The frame inside a table tennis robot's head guides 40.6 mm balls between three throwing wheels. Datum: head's centre, z along the shot, x the tilt axis.

- Pivots: bushes, 8 mm outside, on x; the neck's faces are at x ±36. A tilt gear sits at x 41, with a 6 mm key slot at y 15.6, z -15.5, and screws at y 8.7, z -22.4 and y 22.4, z -8.5; 4.4 N m.
- Wheels: 52 mm, 14 wide, axles at z 40, 44 mm out, at 30, 150 and 270 degrees; 9,000 rpm, 18 N each. They must come out outward, past the front ring, after sliding 3.5 mm along the axle.
- Motor brackets: seat z 19; per wheel, 4 mm holes 46.5 mm along the axle, 19 apart, and screws at 37.5 mm, 16 apart.
- Front ring: z 69, 61 mm radius, screws at radius 32 (111, 231 and 351 degrees). Its sleeve, 47.7 mm inside, reaches back over the barrel to z 66.
- Circuit board: z 7, screws at (-37, ±70) and (-76, 0).
- Shells: 94.5 mm inside radius, screws at x ±84.5, y ±16, z 11.25.
- Balls arrive from a 43 mm bore ending at z -4.5 when the head is in line with it; from there the head tilts 28 degrees up and 32 down. Top and bottom, the bore's end has notches for lips, 9.4 mm wide and back to z -10.8.
- Ball catch: a 0.15 mm leaf spring on z 19 at 334 degrees, its tip at radius 18.5, with 3.1 mm holes for a screw at radius 53 and a peg at 61.
- Wires: 12 mm holes at (-18, -62) and (-20, 62); the harness is tied to the left ear at y -14, z -29.
- 3,000 a year.

Wheels at 9,000 rpm shake at 150 Hz, so stiffness leads. I put barrel, motor seats and pivots in one PA6-GF30 moulding: a 2.5 mm plate of 82 mm radius, with a rim up to z 30 and 2.2 mm ribs boxing in each motor. I estimate the lowest resonance at 170 Hz, a thin margin to be tested.

The barrel's bore is 41.4 mm, 0.8 over the largest ball. Its wheel slots are 19.5 mm wide: the wheel, 1 mm each side and the 3.5 mm slide. A lane of the same width is cut into the rim down to z 20, so a wheel can leave outward past the front ring.

Tight 4 mm pegs place each bracket and so set the pinch; the screws only clamp. Two ears carry the bushes, and the right one has a 6 mm peg that takes 4.4 / 0.022 = 200 N from the gear. Two lips reach back to z 4, so that no ball lodges in the gap behind the barrel.

CAD program (FreeCAD, mm):

```python
"""Wheel carrier."""

from math import acos, cos, radians, sin, tan

import FreeCAD as App
import Part
from FreeCAD import Vector

WALL = 2.5
DRAFT = 0.6
GRIP = 0.07
SMALL_PILOT, SMALL_CLEAR, SMALL_BOSS = 2.3, 3.3, 6.2  # for 2.9 thread-forming screws
SECTOR_TEETH = 46
TILT = 16
TILT_SERVO_ANGLE = 37
CAP_SEAT = 87
MOUTH_R = 24
PLATE_Z, PLATE_R, BARREL, BARREL_END = 10, 82, 41.4, 69
EAR_IN = 37.4
EAR_OUT = 41
BUSH = 8
LIP_HALF, LIP_Z = 4, 4  # two lips of the barrel reach back, and into the neck's outlet when the head is tilted far, so that no ball lodges in the gap
HEAD_TIE_AT = (-41, -14, -29)
TILT_GEAR_ANGLE = TILT_SERVO_ANGLE + TILT - 360 / SECTOR_TEETH
TILT_KEY, TILT_KEY_R, TILT_KEY_HIGH = 6, 22, 6  # a peg of the carrier, tight in a radial slot of the tilt gear, takes the torque: 200 N at the servo's stall
TILT_SCREWS = [(24, -24), (24, 24)]  # they only hold the gear on; radius, and degrees from the key
SHELL_SCREW_Y, SHELL_SCREW_Z = 16, PLATE_Z + WALL / 2
WHEEL_ANGLES = (270, 30, 150)
WHEEL_AXLE = 44
WHEEL_WIDTH = 14
WHEEL_SLIDE = 3.5
ANGLE_SHEET = 2
ANGLE_SEAT = 19
ANGLE_SCREW, ANGLE_SCREW_PITCH, ANGLE_PEG, ANGLE_PEG_PITCH, PEG = 37.5, 16, 46.5, 19, 4  # two tight pegs set the wheel's pinch and take the ball's push
CARRIER_RIB, CARRIER_RIM, LANE_Z = 2.2, 30, 20
MOTOR_RIBS = [((28.2, 9), (28.2, 75.6), 32), ((59.8, 9), (59.8, 54), 28), ((20.5, 9.8), (80, 9.8), 25), ((9, 32.5), (28.2, 32.5), 32), ((4.3, 36), (-2.8, 80.5), 28), ((28.2, 10), (59.8, 26.5), 24.5), ((28.2, 26.5), (59.8, 10), 24.5),
              ((28.2, 32.5), (74, 32.5), ANGLE_SEAT), ((28.2, ANGLE_PEG), (59.8, ANGLE_PEG), ANGLE_SEAT), ((36, 22.5), (36, ANGLE_PEG), ANGLE_SEAT), ((52, 22.5), (52, ANGLE_PEG), ANGLE_SEAT)]
POST_R, POST_ANGLES = 32, [a + 81 for a in WHEEL_ANGLES]
POSTS = [(POST_R * cos(radians(a)), POST_R * sin(radians(a))) for a in POST_ANGLES]
LIGHT_Z = BARREL_END
CATCH_ANGLE = 334
CATCH_SCREW = 53
CATCH_PEG = 61
DRIVER_Z = 7
DRIVER_HOLES = [(-37, -70), (-37, 70), (-76, 0)]
WIRE_HOLES = [(-18, -62), (-20, 62)]


def spot(axis, u, v, w):
    """A point at (u, v) across the axis and w along it."""
    return Vector(*{"x": (w, u, v), "y": (u, w, v), "z": (u, v, w)}[axis])


def polar(r, angle):
    return r * cos(radians(angle)), r * sin(radians(angle))


def lean(height, draft=DRAFT):
    return height * tan(radians(draft))


def rect(u0, u1, v0, v1):
    return [(u0, v0), (u1, v0), (u1, v1), (u0, v1)]


def spun(shape, angle):
    """A copy of the shape, turned about z."""
    return shape.rotated(Vector(0, 0, 0), Vector(0, 0, 1), angle)


def sketch(corners, axis="z", at=0, inset=0):
    """A face through corners (u, v) or (u, v, radius), drawn in by inset."""
    points = [Vector(c[0], c[1], 0) for c in corners]
    hand = 1 if sum(a.cross(b).z for a, b in zip(points, points[1:] + points[:1])) > 0 else -1
    turns = []
    for k, corner in enumerate(corners):
        come, go = (points[k] - points[k - 1]).normalize(), (points[(k + 1) % len(points)] - points[k]).normalize()
        tip = points[k] + Vector(0, 0, hand).cross(come + go) * (inset / (1 + come.dot(go)))
        if len(corner) > 2:
            r, half = max(corner[2] - inset * (1 if come.cross(go).z * hand > 0 else -1), 0.3), acos(come.dot(go)) / 2
            turn = [tip - come * (r * tan(half)), tip + (go - come).normalize() * (r / cos(half) - r), tip + go * (r * tan(half))]
        else:
            turn = [tip]
        turns.append([spot(axis, p.x, p.y, at) for p in turn])
    edges = []
    for turn, after in zip(turns, turns[1:] + turns[:1]):
        if len(turn) == 3:
            edges.append(Part.Arc(*turn).toShape())
        if (turn[-1] - after[0]).Length > 1e-5:
            edges.append(Part.LineSegment(turn[-1], after[0]).toShape())
    return Part.Face(Part.Wire(edges))


def block(axis, start, end, corners, draft=DRAFT):
    """The outline drawn along the axis, narrowing from start to end by the draft."""
    if not draft:
        return sketch(corners, axis, start).extrude(spot(axis, 0, 0, end - start))
    faces = sketch(corners, axis, start), sketch(corners, axis, end, lean(abs(end - start), draft))
    return Part.makeLoft([face.OuterWire for face in faces], True, True)


def boss(axis, at, start, end, d, draft=DRAFT, seam=0):
    """A round boss or core pin of diameter d at start, which widens toward end; seam turns it about its axis."""
    base, way, height = spot(axis, *at, start), spot(axis, 0, 0, end - start), abs(end - start)
    if draft:
        shape = Part.makeCone(d / 2, d / 2 + lean(height, draft), height, base, way)
    else:
        shape = Part.makeCylinder(d / 2, height, base, way)
    return shape.rotated(base, spot(axis, 0, 0, 1), seam) if seam else shape


def hole(axis, at, start, end, d):
    return boss(axis, at, start, end, d, 0)


def pilot(axis, at, mouth, floor, d):
    """A cored hole for a thread-forming screw."""
    return boss(axis, at, mouth, floor, d + 0.05, -0.55) if abs(floor - mouth) > 8.5 else hole(axis, at, mouth, floor, d)


def peg(axis, at, root, tip, d):
    """A locating peg that is tight in a hole of diameter d, with a lead-in at its tip."""
    r, high = (d + GRIP / 2) / 2, abs(tip - root)
    shape = turned([(0, 0), (r, 0), (r, high - 1), (r - 0.5, high), (0, high)])
    shape.Placement = App.Placement(spot(axis, *at, root), App.Rotation(Vector(0, 0, 1), spot(axis, 0, 0, tip - root)))
    return shape


def turned(profile, start=0):
    """The profile (radius, height) revolved about z."""
    shape = sketch(profile, "y").revolve(Vector(0, 0, 0), Vector(0, 0, 1), 360)
    return spun(shape, start) if start else shape


def join(body, *solids):
    return body.fuse(list(solids)).removeSplitter()


def cut(body, *solids):
    return body.cut(list(solids)).removeSplitter()


def rib(axis, start, end, line, thick):
    a, b = [Vector(u, v, 0) for u, v in line]
    across = Vector(0, 0, 1).cross(b - a).normalize() * (thick / 2)
    return block(axis, start, end, [(p.x, p.y) for p in (a - across, b - across, b + across, a + across)], 0.5)


def on_wheel(angle, out, along):
    """(x, y) of a point out from the bore toward a wheel, and along that wheel's axle."""
    return tuple(a + b for a, b in zip(polar(out, angle), polar(along, angle + 90)))


ANGLE_SCREWS = [on_wheel(a, WHEEL_AXLE + way * ANGLE_SCREW_PITCH / 2, ANGLE_SCREW) for a in WHEEL_ANGLES for way in (-1, 1)]
ANGLE_PEGS = [on_wheel(a, WHEEL_AXLE + way * ANGLE_PEG_PITCH / 2, ANGLE_PEG) for a in WHEEL_ANGLES for way in (-1, 1)]
GEAR_KEY_AT, GEAR_SCREWS = polar(TILT_KEY_R, TILT_GEAR_ANGLE - 90), [polar(r, TILT_GEAR_ANGLE - 90 + a) for r, a in TILT_SCREWS]
SHELL_SEAT = CAP_SEAT - WALL
POST_FLOOR = 3.5


def post_wells():
    return [boss("z", at, LIGHT_Z - POST_FLOOR, PLATE_Z - 1, 6.6) for at in POSTS]


def wheel_rooms():
    """The barrel's slot for a wheel, and the lane through the rim that a worn wheel leaves by."""
    half = WHEEL_WIDTH / 2 + 1
    return [block("z", PLATE_Z + WALL + 1, BARREL_END + 1, rect(10, 30, -half - WHEEL_SLIDE, half), -DRAFT), block("z", LANE_Z, BARREL_END + 1, rect(WHEEL_AXLE, 90, -half - WHEEL_SLIDE, half), -DRAFT)]


def catch_rooms():
    return [block("z", PLATE_Z + WALL + 3, BARREL_END + 1, rect(10, 42, -3.5, 3.5), -DRAFT), block("z", ANGLE_SEAT - 0.5, BARREL_END + 1, rect(40, CATCH_PEG + 5, -5, 5), -DRAFT)]


front = PLATE_Z + WALL
part = join(Part.makeCylinder(PLATE_R, WALL, Vector(0, 0, PLATE_Z)),
            Part.makeBox(2 * SHELL_SEAT - 2, 2 * SHELL_SCREW_Y + 4, WALL, Vector(1 - SHELL_SEAT, -SHELL_SCREW_Y - 2, PLATE_Z)))
part = join(part, boss("z", (0, 0), BARREL_END, front, 2 * MOUTH_R - 1.2, 0.55), *[boss("z", at, LIGHT_Z, front, 10) for at in POSTS])
part = join(part, *[spun(block("z", front, BARREL_END - 3.5, rect(MOUTH_R - 2, POST_R - 3.5, -1.8, 1.8), 0.55), a) for a in POST_ANGLES])
# the rim's seam lies at the end of a rib
part = join(part, turned([(PLATE_R - CARRIER_RIB - 0.1, front), (PLATE_R - 0.1, front), (PLATE_R - 0.3, CARRIER_RIM), (PLATE_R - CARRIER_RIB + 0.1, CARRIER_RIM)], WHEEL_ANGLES[1] + 69.3))
for *line, top in MOTOR_RIBS:
    part = join(part, *[spun(rib("z", front, top, line, CARRIER_RIB), a) for a in WHEEL_ANGLES])
part = cut(part, *[spun(room, a) for a in WHEEL_ANGLES for room in wheel_rooms()], *[spun(room, CATCH_ANGLE) for room in catch_rooms()])
# the seams of the wheels' bosses lie inside the ribs
part = join(part, *[boss("z", at, ANGLE_SEAT, front, SMALL_BOSS, seam=WHEEL_ANGLES[k // 2] + 90) for k, at in enumerate(ANGLE_SCREWS)],
            *[boss("z", at, ANGLE_SEAT, front, SMALL_BOSS, seam=WHEEL_ANGLES[k // 2]) for k, at in enumerate(ANGLE_PEGS)],
            *[peg("z", at, ANGLE_SEAT, ANGLE_SEAT + ANGLE_SHEET + 1, PEG) for at in ANGLE_PEGS],
            boss("z", polar(CATCH_SCREW, CATCH_ANGLE), ANGLE_SEAT, front, 7), boss("z", polar(CATCH_PEG, CATCH_ANGLE), ANGLE_SEAT + 2, front, 2.8),
            *[hole("z", at, front + 5, DRIVER_Z, SMALL_BOSS) for at in DRIVER_HOLES])
_, y, z = HEAD_TIE_AT
for side in (-1, 1):  # the right ear carries the tilt gear, the left one a finger for the harness
    outline = [(-9, -11, 8), (3, -28, 5), (13, -28, 5), (26.5, -13, 5)] if side > 0 else [(y - 4.4, -11), (y - 3.9, z - 5, 2), (y + 3.9, z - 5, 2), (y + 4.4, -11.5, 2), (8, -11, 8)]
    outline = [(-27, PLATE_Z + 1), *outline, (27, PLATE_Z + 1)]
    ear = block("y", -40, 40, [(side * (EAR_IN - lean(12)), 12), (side * (EAR_IN + lean(40)), -40), (side * EAR_OUT, -40), (side * EAR_OUT, 12)], 0)
    part = join(part, ear.common(block("x", side * 30, side * 50, outline, 0)),
                *[hole("x", (v, SHELL_SCREW_Z), side * (SHELL_SEAT - 11), side * SHELL_SEAT, SMALL_BOSS) for v in (-SHELL_SCREW_Y, SHELL_SCREW_Y)])
    part = cut(part, hole("x", (0, 0), side * 30, side * 45, BUSH),
               *[pilot("x", (v, SHELL_SCREW_Z), side * SHELL_SEAT, side * (SHELL_SEAT - 9), SMALL_PILOT) for v in (-SHELL_SCREW_Y, SHELL_SCREW_Y)])
part = join(part, block("x", 2 - EAR_OUT, -EAR_OUT, rect(y - 7.5, y + 7.5, z - 5, z - 2), 0))  # the finger's head keeps the tie on
part = join(part, peg("x", GEAR_KEY_AT, EAR_OUT, EAR_OUT + TILT_KEY_HIGH, TILT_KEY))
# the bore's seam lies at a lip
part = cut(part, turned([(0, PLATE_Z), (BARREL / 2 + 1, PLATE_Z), (BARREL / 2, PLATE_Z + 1.25), (BARREL / 2 + lean(BARREL_END - PLATE_Z, 0.55), BARREL_END), (0, BARREL_END)], 90))
lips = [block("z", PLATE_Z + 1.25, LIP_Z, rect(-LIP_HALF, LIP_HALF, way * 19, way * (BARREL / 2 + WALL))) for way in (-1, 1)]
part = join(part, *[lip.cut(boss("z", (0, 0), PLATE_Z + 1.25, LIP_Z - 1, BARREL)) for lip in lips])
part = cut(part, *post_wells(), *[hole("z", at, LIGHT_Z - 4, LIGHT_Z, SMALL_CLEAR) for at in POSTS], *[hole("x", at, 30, 45, SMALL_CLEAR) for at in GEAR_SCREWS],
           *[hole("z", at, ANGLE_SEAT, PLATE_Z, SMALL_PILOT) for at in [*ANGLE_SCREWS, polar(CATCH_SCREW, CATCH_ANGLE)]], *[hole("z", at, DRIVER_Z, front + 3, SMALL_PILOT) for at in DRIVER_HOLES],
           *[hole("z", at, PLATE_Z, front + 6, 12) for at in WIRE_HOLES])

result = part
Part.show(result)
```
